- Front half of a frame that pinches a colour gel at the mouth of a spotlight.
- The back half is an eight-sided sheet, 254 mm across flats and 0.8 mm thick. The two are joined along the bottom edge and open like a book.
- Together they slide down into holders 256 mm apart, with a slot 2.4 mm deep.
- A latch hook 22 mm wide, centred on the top edge, covers its upper 5.6 mm.
- The light beam, centred on the frame, is about 173 mm across here.
- Users change gels by hand, without tools.
- Warm, dry air; seen by the audience. 4,000 a year.

Flat sheet is enough, since the leaf carries only the gel and itself. It is laser cut from 0.8 mm 5052-H32 and polished, which also takes off the sharp edges; it weighs about 56 g. Two leaves make 1.6 mm, so the slot keeps 0.8 mm of play for the gel and for easy sliding.

The outline matches the back leaf: 254 mm across, with the corners cut to leave 108 mm flats, and 1 mm of play at each side holder. The 188 mm opening clears the beam by about 7 mm all round and leaves at least 33 mm of sheet to grip the gel, apart from one place.

That place is a notch of 10 mm radius in the top edge, which bares the back leaf so that a fingernail can part the two. It sits 35 mm off centre, about 11 mm clear of the latch hook. The sheet is still 28 mm wide there. All outside corners are rounded to 3 mm for the hands.

CAD program (CadQuery, mm):

```python
"""Gel leaf."""

import cadquery as cq

FRAME = 254
FRAME_FLAT = 108
FRAME_HOLE = 188
FRAME_T = 0.8
NAIL_X, NAIL_R = 35, 10  # a notch in the front leaf, to part the leaves for the gel


def frame_leaf(*notches):
    side, flat = FRAME / 2, FRAME_FLAT / 2
    outline = cq.Workplane("XY").moveTo(-flat, side)
    for x in sorted(notches):
        outline = outline.lineTo(x - NAIL_R, side).threePointArc(
            (x, side - NAIL_R), (x + NAIL_R, side)
        )
    return (
        outline.lineTo(flat, side)
        .lineTo(side, flat)
        .lineTo(side, -flat)
        .lineTo(flat, -side)
        .lineTo(-flat, -side)
        .lineTo(-side, -flat)
        .lineTo(-side, flat)
        .close()
        .extrude(FRAME_T)
        .edges("|Z")
        .fillet(3)
        .faces(">Z")
        .workplane(origin=(0, 0, 0))
        .hole(FRAME_HOLE)
    )


result = frame_leaf(NAIL_X)
```
